- Function: joins the pump's hose to the needle's hose on a pipetting head and lets a pressure transducer feel the line. Bubbles must be visible, and no corner may trap air.
- Datum: the lower of two M3 threads, 12 mm apart in height, in the front face of a metal post. The post ends 4 mm below the datum.
- Both screws run in steel sleeves, 4.5 mm across and 15 mm long. These also pass a 3.5 mm handle panel that lies on the manifold.
- Hoses come from above, in 1/4-28 flat-bottomed fittings with heads 9.5 mm across.
- Transducer: M4 stud, 6.5 mm long, flush diaphragm; it stands behind the manifold.
- Underneath lie a motor, up to 48 mm below the datum and 1.15 mm forward of the post's front face, and its encoder, up to 32 mm below the datum and 4.5 mm behind that face.
- Water-based liquid at 2 bar, passage at least 1 mm.
- 300 a year.

Seeing bubbles calls for a clear block. Acrylic mills and polishes well and stands water at 2 bar. 300 a year don't pay for a mould, so it is milled 16 mm thick and cross-drilled.

One 2 mm channel runs from the upper port down the bar, over the transducer and across to the outlet. The diaphragm ends 0.5 mm short of the channel, so little liquid stands still there. Two drillings start from outside; cemented acrylic plugs, 3 mm across, close them within 0.5 mm of the channel's corners.

Both ports look up, toward their hoses. The outlet's face is set 20 mm below the post, which leaves room for the fitting's head.

Acrylic cracks under screw pressure. The ledge at the screws is therefore 11.5 mm thick: with the 3.5 mm panel it makes up the sleeves' 15 mm, and the steel takes the clamping force. The outline's two inside corners have 3.2 mm radii. The one along the ledge, where the block steps up 4.5 mm beside the panel, is drawn sharp, and acrylic cracks from sharp corners too: before it is made, give it a 0.5 mm radius and chamfer the panel's edge by as much.

CAD program (CadQuery, mm):

```python
"""Manifold. x points up, z to the front, y to the left as seen from the front; the datum, the lower M3 thread in the post's front face, is at (-4, -6.5, 20)."""

import math
import cadquery as cq

X, Y, Z = cq.Vector(1, 0, 0), cq.Vector(0, 1, 0), cq.Vector(0, 0, 1)
PITCH = {4: 0.7, 6.35: 0.907}  # 6.35 is 1/4-28 UNF

PORT_D, PORT_THREAD, PORT_DEPTH = 6.35, 5, 6.4  # 1/4-28 UNF, flat-bottomed
POST_X, POST_Y, POST_TOP = (-8, 14), (-18, 8), 20
MANIFOLD_SCREWS = [(-4, -6.5), (8, -6.5)]
MANIFOLD_TOP, MANIFOLD_STEP, MANIFOLD_R = 36, 31.5, 3.2
MANIFOLD_X, MANIFOLD_Y, PORT_FACE, MANIFOLD_BAR, MANIFOLD_LEG = (-46, POST_X[1]), (-24, POST_Y[1]), -28, -3, -11
MANIFOLD_SLEEVE = (3.2, 4.5, 15)
TRANSDUCER_STUD = (4, 6.5)
CHANNEL_D, CHANNEL_Z, CROSS_X, OUTLET_Y, INLET_Y, TRANSDUCER_X, CHANNEL_PLUG, PLUG_SHORT = 2, 28, -39.5, -14, 2.5, -20, (3, 5), 1.5
OUTLET = cq.Vector(PORT_FACE, OUTLET_Y, CHANNEL_Z)
INLET = cq.Vector(MANIFOLD_X[1], INLET_Y, CHANNEL_Z)
PLUG_SEATS = [  # each plug ends at a corner of the channel
    (cq.Vector(MANIFOLD_X[0], INLET_Y, CHANNEL_Z), X, CROSS_X - PLUG_SHORT - MANIFOLD_X[0]),
    (cq.Vector(CROSS_X, MANIFOLD_Y[0], CHANNEL_Z), Y, OUTLET_Y - PLUG_SHORT - MANIFOLD_Y[0]),
]
CHANNELS = [  # the long run is drilled from both ends; the ports keep a flat seat for the ferrule
    (INLET - X * PORT_DEPTH, X * -1, INLET.x - PORT_DEPTH - TRANSDUCER_X),
    (cq.Vector(CROSS_X - PLUG_SHORT, INLET_Y, CHANNEL_Z), X, TRANSDUCER_X - CROSS_X + 2 * PLUG_SHORT),
    (cq.Vector(CROSS_X, OUTLET_Y - PLUG_SHORT, CHANNEL_Z), Y, INLET_Y - OUTLET_Y + PLUG_SHORT),
    (OUTLET - X * PORT_DEPTH, X * -1, OUTLET.x - PORT_DEPTH - CROSS_X),
]


def rod(at, way, d, length):
    """A cylinder from a point along a direction."""
    return cq.Solid.makeCylinder(d / 2, length, at, way)


def tap_drill(d):
    return round((d - PITCH[d]) * 20) / 20


def drill(body, at, way, d, depth):
    """Cuts a blind hole that ends in the point of a 140 degree drill."""
    point = math.tan(math.radians(20)) / 2
    tip = cq.Solid.makeCone(d / 2, 0, d * point, at + way * depth, way)
    return body.cut(rod(at, way, d, depth)).cut(tip)


(x0, x1), (y0, y1) = MANIFOLD_X, MANIFOLD_Y
plan = [(x0, y0), (PORT_FACE, y0), (PORT_FACE, MANIFOLD_BAR), (POST_X[0], MANIFOLD_BAR), (POST_X[0], MANIFOLD_LEG), (x1, MANIFOLD_LEG), (x1, y1), (x0 + 3, y1), (x0, y1 - 3)]
manifold = (
    cq.Workplane("XY", origin=(0, 0, POST_TOP))
    .polyline(plan)
    .close()
    .extrude(MANIFOLD_TOP - POST_TOP)
    .edges("|Z")
    .edges(cq.selectors.BoxSelector((PORT_FACE - 1, MANIFOLD_BAR - 1, POST_TOP), (POST_X[0] + 1, MANIFOLD_BAR + 1, MANIFOLD_TOP)))
    .fillet(MANIFOLD_R)
)
step = cq.Workplane("XY", origin=(POST_X[0] - MANIFOLD_R, MANIFOLD_LEG, MANIFOLD_STEP)).box(
    x1 - POST_X[0] + MANIFOLD_R, MANIFOLD_BAR - MANIFOLD_LEG, MANIFOLD_TOP - MANIFOLD_STEP, centered=False
)
manifold = manifold.cut(step)

for port in (OUTLET, INLET):
    manifold = manifold.cut(rod(port, X * -1, PORT_D, PORT_THREAD))
    manifold = manifold.cut(rod(port, X * -1, tap_drill(PORT_D), PORT_DEPTH))
for at, way, depth in PLUG_SEATS:
    manifold = manifold.cut(rod(at, way, CHANNEL_PLUG[0] + 0.05, depth))

stud, thread = cq.Vector(TRANSDUCER_X, INLET_Y, POST_TOP), TRANSDUCER_STUD[1] + 1
manifold = manifold.cut(rod(stud, Z, TRANSDUCER_STUD[0], thread))
manifold = drill(manifold, stud, Z, tap_drill(TRANSDUCER_STUD[0]), thread + 2 * PITCH[TRANSDUCER_STUD[0]])

screws = (
    cq.Workplane("XY", origin=(0, 0, POST_TOP))
    .pushPoints(MANIFOLD_SCREWS)
    .circle((MANIFOLD_SLEEVE[1] + 0.1) / 2)
    .extrude(MANIFOLD_STEP - POST_TOP)
)
manifold = manifold.cut(screws)

for at, way, depth in CHANNELS:
    manifold = drill(manifold, at, way, CHANNEL_D, depth)

result = manifold
```
